This is the front shell of a humidity switch; air must pass freely to a sensing film inside. Zero is the rail face's centre, Y up, Z forward.

The base is 50 x 67 mm with its seam at Z 4. Its rim is 46 x 63 mm up to Z 8.5, with ribs to 46.4 x 63.4. At mid-height of each side a notch 11.4 mm wide has a ledge out to X 23.8, underside at Z 2.2.

The dial turns about X 0, Y 15: 12.3 mm across, top at Z 34.5, to lie flush. Its 16.5 mm flange faces forward at Z 30. A lug on it, 30 degrees wide, reaches 7.8 mm radius and Z 32.2, and must be stopped at both ends of 228 degrees against 0.5 Nm. Seen from the front, the lug's middle lies 45 degrees anticlockwise of the dial's pointer. The pointer turns clockwise from 35% RH at 343 degrees to 95% RH at 115 degrees, counted anticlockwise from +X, and the scale needs a mark for every 10%.

Clamp screws lie at X -2.4, 5.2 and 12.8, Y -25.3, in a terminal block with its top at Z 24; wires enter from below at Z 13.5. IP20, V-0, 100 N on top, one mould slide, 50,000 a year.

Air wants openings, and the mould allows one slide. So the front louvres, side slots and top slots, all 2 mm wide, are open toward the front and form along the pull. Only the lower wall's slots and wire entries, and the barbs of the tongues, need the slide. Polycarbonate V0 with 1.8 mm walls suits the snaps and the fire grade.

The front lies at Z 32, with a panel raised 2.5 mm round the dial, so the dial is flush. Behind it a collar fills the arc that the lug must not enter, and its two ends are the stops. They meet the lug over 1.35 x 1.7 mm: 70 N at 0.5 Nm gives 31 MPa.

Tubes behind the screw holes guide the driver to within 3.5 mm of the terminals. There is a fourth hole and entry at the left. The tongues are 1.1 mm thick above their 0.7 mm barbs. The barbs overlap the ledges by 0.6 mm, and the side walls bow out to let them pass.

The model, in CadQuery:

```python
"""Cover."""

import cadquery as cq
from math import cos, radians, sin, sqrt, tan

WIDTH, HEIGHT, CORNER, INNER_CORNER, ROOT = 50, 67, 2, 1, 0.5
WALL, RIB, DRAFT, PLAY = 1.8, 1.1, 0.75, 0.2
SEAM_Z, FRONT_Z, BEVEL, EDGE = 4, 32, 2.7, 0.6
DECK_Z = SEAM_Z - WALL
TONGUE_W, BARB, BARB_Z = 11, 0.7, DECK_Z - PLAY
DIAL = cq.Vector(0, 15)
PANEL_R, PANEL_H, PANEL_X, PANEL_ANGLE, PANEL_END_SLOPE = 13, 2.5, 22, 45, 50
VENT_W, VENT_FOOT_Z = 2, 20  # the top slots end as deep as the side ones
LOUVRES, LOUVRE_PITCH, LOUVRE_Y, LOUVRE_END_X = 14, 3.25, -14.5, -0.5
BRACE_X, BRACE_SUNK = -22.3, 0.7
STAY_X, STAY_L = -9.2, 23  # upright rib behind the louvres
SIDE_VENT_X, TOP_VENT_Y = 22.1, 30.5
END_VENTS, END_VENT_PITCH, LOW_VENT_W, LOW_VENT_H = 13, 3.2, 1.5, 8
POLE_PITCH, TERMINAL = 7.62, cq.Vector(5.2, -25.3)
PORT_XS = [TERMINAL.x + k * POLE_PITCH for k in (-2, -1, 0, 1)]
PORT_D, PORT_MOUTH, ENTRY_Z = 4.1, 6.2, 13.5
GUIDE_D, GUIDE_Z = 6.4, 27.5  # screwdriver guides behind the front
DIAL_HOLE, COLLAR_D, COLLAR_Z = 12.9, 16, 30.5
DOTS, DOT_STEP, DOT_FIRST, DOT_CIRCLE, DOT_D, DOT_DEPTH = 7, 38, 343, 8.6, 0.8, 0.6  # one for 10% RH, clockwise
SWEEP = (DOTS - 1) * DOT_STEP
LUG_ANGLE = 45
LUG_SPAN = 30
FIT = 0.1


def polar(r, angle):
    return cq.Vector(r * cos(radians(angle)), r * sin(radians(angle)))


def level(z):
    return cq.Workplane("XY", origin=(0, 0, z))


def rounded(width, height, radius):
    return cq.Sketch().rect(width, height).vertices().fillet(radius)


def sector(plane, r, start, end):
    """A slice of a disc, under half a turn."""
    first, middle, last = (polar(r, angle) for angle in (start, (start + end) / 2, end))
    return plane.moveTo(first.x, first.y).threePointArc(middle, last).lineTo(0, 0).close()


def panel_outline(inset, z):
    """The raised panel: an arc round the dial and two flanks that run to the right edge."""
    r, x = PANEL_R - inset, PANEL_X - inset / tan(radians(PANEL_END_SLOPE))
    upper, nose, lower = (DIAL + polar(r, turn - PANEL_ANGLE) for turn in (90, 180, 270))
    ends = [(x, p.y - (x - p.x) * tan(radians(PANEL_ANGLE))) for p in (lower, upper)]
    return (
        level(z)
        .moveTo(upper.x, upper.y)
        .threePointArc(nose, lower)
        .lineTo(*ends[0])
        .lineTo(*ends[1])
        .close()
    )


def raised_panel(inset, z):
    """The panel's sloping body, standing on height z."""
    foot, top = panel_outline(inset, z), panel_outline(inset + PANEL_H, z + PANEL_H)
    return cq.Workplane(obj=cq.Solid.makeLoft([foot.val(), top.val()], True))


def bevel_block(inset, z):
    """A block with 45 degree slopes that bevels the sides and the top of a front at height z."""
    return (
        level(0)
        .center(0, -inset)
        .placeSketch(rounded(WIDTH - 2 * inset + 2 * z, HEIGHT + 2 * z, EDGE + z))
        .extrude(z, taper=45)
    )


def cover_room():
    """The hollow of the cover."""
    ceiling, shift = FRONT_Z - WALL, WALL * (sqrt(2) - 1)
    return (
        level(SEAM_Z)
        .placeSketch(rounded(WIDTH - 2 * WALL, HEIGHT - 2 * WALL, INNER_CORNER))
        .extrude(ceiling - SEAM_Z, taper=DRAFT)
        .faces(">Z")
        .edges()
        .fillet(ROOT)
        .intersect(bevel_block(BEVEL + shift, ceiling))
        .union(raised_panel(shift, ceiling))
    )


def cover_vents():
    """Louvres and side and top slots, all open toward the front."""
    rows = [LOUVRE_Y + k * LOUVRE_PITCH for k in range(LOUVRES)]
    reach = 2 * BEVEL
    louvres = (
        level(FRONT_Z)
        .pushPoints([(0, y) for y in rows])
        .rect(WIDTH, VENT_W)
        .extrude(-BEVEL - WALL, taper=DRAFT)
    )
    field = (
        level(FRONT_Z)
        .polyline(
            [
                (-WIDTH, -HEIGHT / 2),
                (PANEL_X - BEVEL, LOUVRE_Y - VENT_W),
                (LOUVRE_END_X, DIAL.y),
                (LOUVRE_END_X, HEIGHT / 2),
                (-WIDTH, HEIGHT / 2),
            ]
        )
        .close()
        .extrude(-reach)
        .cut(panel_outline(0, FRONT_Z).extrude(-reach))
    )
    brace = (
        level(FRONT_Z - BRACE_SUNK)
        .center(BRACE_X, 0)
        .rect(RIB, HEIGHT)
        .extrude(-reach, taper=-DRAFT)
    )
    side_xs = (BRACE_X - RIB / 2 - reach + FIT / 2, SIDE_VENT_X)
    side_slots = (
        level(FRONT_Z)
        .pushPoints([(x + reach / 2, y) for x in side_xs for y in rows])
        .rect(reach, VENT_W)
        .extrude(VENT_FOOT_Z - FRONT_Z, taper=DRAFT)
    )
    top_slots = (
        level(FRONT_Z)
        .center(0, TOP_VENT_Y + reach / 2)
        .rarray(END_VENT_PITCH, 1, END_VENTS, 1)
        .rect(VENT_W, reach)
        .extrude(VENT_FOOT_Z - FRONT_Z, taper=DRAFT)
    )
    return louvres.intersect(field).cut(brace).union(side_slots).union(top_slots)


def cover_inlets():
    """Air slots and wire entries in the lower wall."""
    wall = cq.Workplane("XZ", origin=(0, -HEIGHT / 2, 0))
    entries = [(x, ENTRY_Z) for x in PORT_XS]
    slots = (
        wall.center(0, VENT_FOOT_Z + LOW_VENT_H / 2)
        .rarray(END_VENT_PITCH, 1, END_VENTS, 1)
        .rect(LOW_VENT_W, LOW_VENT_H)
        .extrude(-BEVEL, taper=DRAFT)
    )
    bores = wall.pushPoints(entries).circle(PORT_D / 2).extrude(-BEVEL)
    depth = (PORT_MOUTH - PORT_D) / 2
    mouth = cq.Solid.makeCone(PORT_D / 2, PORT_MOUTH / 2 + PLAY, depth, cq.Vector(0, 0, -depth))
    mouths = wall.pushPoints(entries).eachpoint(lambda loc: mouth.moved(loc), True)
    return slots.union(bores).union(mouths)


def dial_hole():
    return (
        level(COLLAR_Z)
        .center(DIAL.x, DIAL.y)
        .circle(DIAL_HOLE / 2)
        .extrude(2 * PANEL_H, taper=-DRAFT)
    )


ports = [(x, TERMINAL.y) for x in PORT_XS]

tongue = (
    level(SEAM_Z)
    .center((WIDTH - WALL) / 2, 0)
    .rect(WALL, TONGUE_W)
    .extrude(-SEAM_Z, taper=DRAFT)
    .faces("<Z")
    .edges("<X")
    .chamfer(BARB)
    .cut(  # the barb catches under the base's deck
        level(BARB_Z)
        .center(WIDTH / 2 - WALL, 0)
        .rect(2 * BARB, TONGUE_W)
        .extrude(SEAM_Z - BARB_Z)
    )
)

# the collar's ends are the dial's stops
collar = sector(
    level(COLLAR_Z).center(DIAL.x, DIAL.y),
    COLLAR_D / 2,
    LUG_ANGLE + DOT_FIRST + LUG_SPAN / 2,
    LUG_ANGLE + DOT_FIRST + 360 - SWEEP - LUG_SPAN / 2,
).extrude(FRONT_Z + PANEL_H - WALL - COLLAR_Z)
stay = (
    level(FRONT_Z - WALL)
    .center(STAY_X, LOUVRE_Y - VENT_W + STAY_L / 2)
    .rect(RIB + FIT, STAY_L)
    .extrude(-WALL, taper=DRAFT)
)
guides = level(GUIDE_Z).pushPoints(ports).circle(GUIDE_D / 2).extrude(FRONT_Z - WALL - GUIDE_Z)

cover = (
    level(SEAM_Z)
    .placeSketch(rounded(WIDTH, HEIGHT, CORNER))
    .extrude(FRONT_Z - SEAM_Z, taper=DRAFT)
    .faces(">Z")
    .edges()
    .fillet(EDGE)
    .intersect(bevel_block(BEVEL, FRONT_Z))  # bevel at the sides and the top
    .union(raised_panel(0, FRONT_Z))
    .cut(cover_room())
    .cut(cover_vents())
    .cut(cover_inlets())
    .union(collar)
    .union(stay)
    .union(guides)
)
cover = (
    cover.copyWorkplane(level(FRONT_Z))
    .pushPoints(ports)
    .cskHole(PORT_D, PORT_MOUTH, 90, FRONT_Z - GUIDE_Z)
    .cut(dial_hole())
)
cover = (
    cover.copyWorkplane(level(FRONT_Z + PANEL_H).center(DIAL.x, DIAL.y))
    .polarArray(DOT_CIRCLE, DOT_FIRST, -SWEEP, DOTS)
    .circle(DOT_D / 2)
    .cutBlind(-DOT_DEPTH)
    .union(tongue)
    .union(tongue.rotate((0, 0, 0), (0, 0, 1), 180))
)

result = cover
```
